An 11.9 kg camera aircraft lands on two tubular skids. Each skid end needs a soft foot that also closes the tube.

- The skid is a plain 20 mm tube with its axis 19 mm above the ground. The feet alone touch the ground.
- Measured inward from the tube's end, the first 100 mm are free.
- In the worst landing one skid takes 230 N upward and 115 N sideways, shared by its two feet.
- Crews replace feet by hand, without adhesive, and they must not fall off in flight.
- Sun, rain, frost and rough ground.
- 400 are needed a year.

With the tube's axis 19 mm up, a round foot of 38 mm diameter just reaches the ground and can be fitted at any angle. Each takes about 115 N upward and 58 N sideways.

EPDM stands sun and weather. The bore is 19.6 mm, so it grips the 20 mm tube with 0.4 mm of stretch over a depth of 40 mm, and still comes off by hand. A 1 mm bevel at the mouth starts it on the tube. Around the tube there are about 9 mm of rubber to take the shock, and a closed end of 8 mm keeps dirt out.

The outer edges are rounded at 8 mm, so that the foot slides over rough ground instead of catching. A shallow groove runs round the outside.

It is pressed in a simple mould that parts along the axis, with a core pin for the bore. The rubber gives enough to come off the pin.

The part in build123d (millimetres):

```python
"""Skid buffer. Z is the tube's axis, pointing outward: the open mouth is at z = 0 and the tube's end comes to z = 40."""

from build123d import *

TUBE_D = 20
SKID_Z = 19
BUFFER_D, BUFFER_L, BUFFER_END, BUFFER_ROUND, BUFFER_GROOVE, BUFFER_GROOVE_AT, BUFFER_GRIP = 2 * SKID_Z, 48, 8, 8, 2, 18, 0.4


def buffer_section(bore=TUBE_D - BUFFER_GRIP):
    with BuildSketch(Plane.XZ) as section:
        Rectangle(BUFFER_D / 2, BUFFER_L, align=(Align.MIN, Align.MIN))
        fillet(section.vertices().group_by(Axis.X)[-1], BUFFER_ROUND)
        with Locations((BUFFER_D / 2 + BUFFER_GROOVE / 4, BUFFER_GROOVE_AT)):
            Circle(BUFFER_GROOVE, mode=Mode.SUBTRACT)
        if bore:
            Polygon((0, 0), (bore / 2 + 1, 0), (bore / 2, 1), (bore / 2, BUFFER_L - BUFFER_END), (0, BUFFER_L - BUFFER_END), align=None, mode=Mode.SUBTRACT)
    return section.sketch


with BuildPart() as buffer:
    revolve(buffer_section(), Axis.Z)

result = buffer.part
```
